Joins a moulded fan impeller to its motor shaft. The impeller is glass-filled nylon and is moulded round this part.
- Shaft: Ø4, hardened and knurled. It enters from the impeller's back face and reaches 8.6 mm in.
- Plastic boss round the part: Ø8.4 at its thin end and 8.9 mm deep from the back face. Keep at least 0.7 mm of plastic all round.
- Torque up to 40 mN m, speed up to 22,000 rpm, always one way.
- The impeller must neither creep along the shaft nor work loose as the plastic warms and ages.
- It must run true, as the assembly is balanced afterwards.
- Quantity: 50,000 a year.

Nylon pressed straight on a shaft relaxes with heat, so a metal sleeve takes the press fit. Free-cutting brass turns quickly and lets the hardened knurl bite.

The bore is reamed to 3.98 mm for the 4 mm shaft, with a 0.3 mm chamfer where the shaft enters. Bore and outside are cut in one chucking, so that they run true to each other.

The outside is 6 mm, which leaves 1.2 mm of plastic at the boss's thin end. At that radius 40 mN m is a force of 13 N, which a knurl passes to the plastic. A groove 1.5 mm wide and 0.3 mm deep lies halfway along. Plastic fills it and locks the hub lengthwise. Under the groove 0.7 mm of brass remains.

The sleeve is 8.9 mm long, the full depth of the boss, so the shaft grips along nearly all of it.

The model, in build123d:

```python
"""Impeller hub. z = 0 is at the free edges of the impeller's blades; its back face, where the shaft enters, is at z = 7.4."""

from build123d import *

BLADE_H = 6
IMPELLER_T = 1.4
BRASS_D, BRASS_BORE, BRASS_GROOVE, BRASS_FOOT = 6, 3.98, (5.4, 1.5), -1.5  # the impeller's hub; its groove's diameter and width


def turned(*profile):
    """A closed profile of (r, z) points, revolved about z."""
    return Solid.revolve(Face(Wire.make_polygon([(r, 0, z) for r, z in profile])), 360, Axis.Z)


def brass_outside():
    (d, w), r, top = BRASS_GROOVE, BRASS_D / 2, BLADE_H + IMPELLER_T
    low = (BRASS_FOOT + top - w) / 2
    return turned((0, BRASS_FOOT), (r, BRASS_FOOT), (r, low), (d / 2, low), (d / 2, low + w), (r, low + w), (r, top), (0, top))


r, top = BRASS_BORE / 2, BLADE_H + IMPELLER_T
with BuildPart() as hub:  # knurled outside and drawn smooth
    add(brass_outside())
    add(turned((0, BRASS_FOOT), (r, BRASS_FOOT), (r, top - 0.3), (r + 0.3, top), (0, top)), mode=Mode.SUBTRACT)

result = hub.part
```
